Three shelves of a serving robot hang on arms that come out of the back of its column. This cover closes that back, and goes on after the arms are fitted, from behind. 1,000 are needed a year.

Positions are from the floor midway between the drive wheels, x forward, z up.

- Mast inside: rear face at x 159, sides at y ±40.
- Arms: three pairs, within y ±36, reaching from 47 to 16 mm below z 535, 755 and 975. Inside the column, at x 154 to 159, their heels go down to 62 mm below.
- Front cover: seam from x 164 at z 364 to x 157 at z 961. It offers six 6 mm bosses with holes for 2.9 mm tapping screws, facing rearward at y ±47: x 199.8 at z 528, x 192.1 at z 748, x 185.1 at z 949.
- Shelf cut-outs fit a back 124 mm wide that bows out by 13 mm.
- Deck below at z 364, neck cover above at z 961.5.
- Wiped daily; pushed by hands and trays.

The arms are already in place, so the cover has to pass over their whole length. Each pair gets one window, 73.2 mm wide and 35 mm high: 0.6 mm clear at the sides, 1 below and 3 above. The top window runs out through the cover's upper edge.

I mould it in PC-ABS with a 2.5 mm wall and draw it rearward, the way the windows and screw holes face.

The front cover's bosses lie well ahead of the seam. Six wells therefore reach forward beside the mast to meet them, 37 to 46 mm deep from the back. Each is 10 mm across at its tip, with a 6.4 mm bore for the screw head and a 2.5 mm floor. At y 47 the wells clear the mast by at least 1.5 mm. The two lower pairs open behind shelves, which hide them.

Short ribs at four heights bear on the mast's rear face at y ±33, and take a push there straight into it. The bowed wall between them still gives under a hand, most of all just below the middle window, as there is no rib from z 568 to 772. A fifth pair, at z 690 and y ±33, must be added before the mould is cut: it passes below the arms and outside their heels, and shortens the span there from 124 mm between the cover's edges to 66 mm between ribs. Both ends stop 0.4 mm short of their neighbours.

The part in CadQuery (millimetres):

```python
"""Column rear."""

import math
import cadquery as cq

AFT = (-1, 0, 0)
SIDES = (1, -1)
WALL = 2.5
SEAM = 0.4
DRAFT = 1
DECK_TOP = 364
COLUMN_ROWS = ((DECK_TOP, 161, 66.5), (1097, 152, 50))
COLUMN_HALF, COLUMN_BOW, COLUMN_R, PARTING, NECK_FOOT = 62, 13, 16, 3, 961.5
BEND_R = 22
BEND = 52
COLUMN_SCREWS = ((47, 528), (47, 748), (47, 949))
SPINE_X = 179
SPINE_D = 40
SHELF_TOPS = (535, 755, 975)
SHELF_ARM_T = 5
SHELF_ARM_Y = 31
SHELF_ROOT = 47


def between(rows, z):
    """The row at z, on the straight line between its neighbours."""
    k = max(0, min(len(rows) - 2, sum(row[0] <= z for row in rows) - 1))
    a, b = rows[k], rows[k + 1]
    return [p + (q - p) * (z - a[0]) / (b[0] - a[0]) for p, q in zip(a[1:], b[1:])]


def rod(point, way, d, length, draft=0):
    """A round bar, d across at point, that widens by the draft angle along way."""
    point, way = cq.Vector(*point), cq.Vector(*way)
    if draft:
        end = d / 2 + length * math.tan(math.radians(draft))
        return cq.Workplane(obj=cq.Solid.makeCone(d / 2, end, length, point, way))
    return cq.Workplane(obj=cq.Solid.makeCylinder(d / 2, length, point, way))


def column_section(z, inset=0):
    """A bowed back, two flat flanks and a round-cornered front; X runs forward from the rear crease."""
    x, depth = between(COLUMN_ROWS, z)
    radius = (COLUMN_HALF ** 2 + COLUMN_BOW ** 2) / (2 * COLUMN_BOW)
    w, r, tilt = COLUMN_HALF - inset, COLUMN_R - inset, math.radians(DRAFT)
    crease = radius - COLUMN_BOW - math.sqrt((radius - inset) ** 2 - w ** 2)
    cx = depth - COLUMN_R
    cy = w - (cx - crease) * math.tan(tilt) - r / math.cos(tilt)

    def corner(s):
        return [(cx + r * math.sin(a), s * (cy + r * math.cos(a))) for a in (tilt, math.pi / 4, math.pi / 2)]

    left, right = corner(1), corner(-1)
    return (
        cq.Workplane("XY", origin=(x, 0, z))
        .moveTo(crease, w)
        .threePointArc((inset - COLUMN_BOW, 0), (crease, -w))
        .lineTo(*right[0])
        .threePointArc(right[1], right[2])
        .lineTo(*left[2])
        .threePointArc(left[1], left[0])
        .close()
        .val()
    )


def crease_at(z):
    return between(COLUMN_ROWS, z)[0]


def column_body(foot, top, inset=0):
    sections = [column_section(z, inset) for z in (foot, top)]
    return cq.Workplane(obj=cq.Solid.makeLoft(sections, True))


def ahead_of_seam():
    """All that lies in front of the seam between the front and the rear covers."""
    z, crease, _ = COLUMN_ROWS[1]
    r = BEND_R + PARTING
    knee = (crease + PARTING, z + r * math.tan(math.radians(BEND) / 2))
    return (
        cq.Workplane("XZ")
        .polyline([(crease_at(250) + PARTING, 250), (350, 250), (350, knee[1]), knee])
        .close()
        .extrude(150, both=True)
    )


def cover_seats(screws):
    """Where the rear cover's wells meet the front cover's bosses."""
    return [(sum(between(COLUMN_ROWS, z)) - 22, s * y, z) for y, z in screws for s in SIDES]


def spine_ribs(heights):
    """Short ribs by which a cover bears on the spine."""
    x = SPINE_X - SPINE_D / 2
    return [
        cq.Workplane("YZ", origin=(x, y, z))
        .rect(2 * 0.6, 14 + 2 * 0.6)
        .workplane(offset=-40)
        .rect(2 * 1.1, 14 + 2 * 1.1)
        .loft(ruled=True)
        for z in heights
        for y in (33, -33)
    ]


COLUMN_SPAN, COLUMN_RIBS = (DECK_TOP + SEAM, NECK_FOOT - SEAM), (420, 560, 780, 880)


def column_room(inset=WALL):
    return column_body(COLUMN_SPAN[0] - 60, COLUMN_SPAN[1] + 60, inset)


half = SHELF_ARM_Y + SHELF_ARM_T + 0.6
cover = column_body(*COLUMN_SPAN).cut(column_room()).cut(ahead_of_seam())

skin = column_room(1)
seats = cover_seats(COLUMN_SCREWS)
for seat in seats:
    cover = cover.union(rod(seat, AFT, 10, 75, 0.6).intersect(skin))
for x, y, z in seats:
    cover = cover.cut(rod((x - WALL, y, z), AFT, 6.4, 75, 0.6))
    cover = cover.cut(rod((x, y, z), AFT, 3.2, WALL))
for rib in spine_ribs(COLUMN_RIBS):
    cover = cover.union(rib.intersect(skin))

for top in SHELF_TOPS:  # windows for the shelf arms
    low, high = top - SHELF_ROOT - 1, top - 13
    window = (
        cq.Workplane("YZ", origin=(130, 0, (low + high) / 2))
        .rect(2 * half, high - low)
        .extrude(35)
        .edges("|X")
        .fillet(2)
    )
    cover = cover.cut(window)

result = cover
```
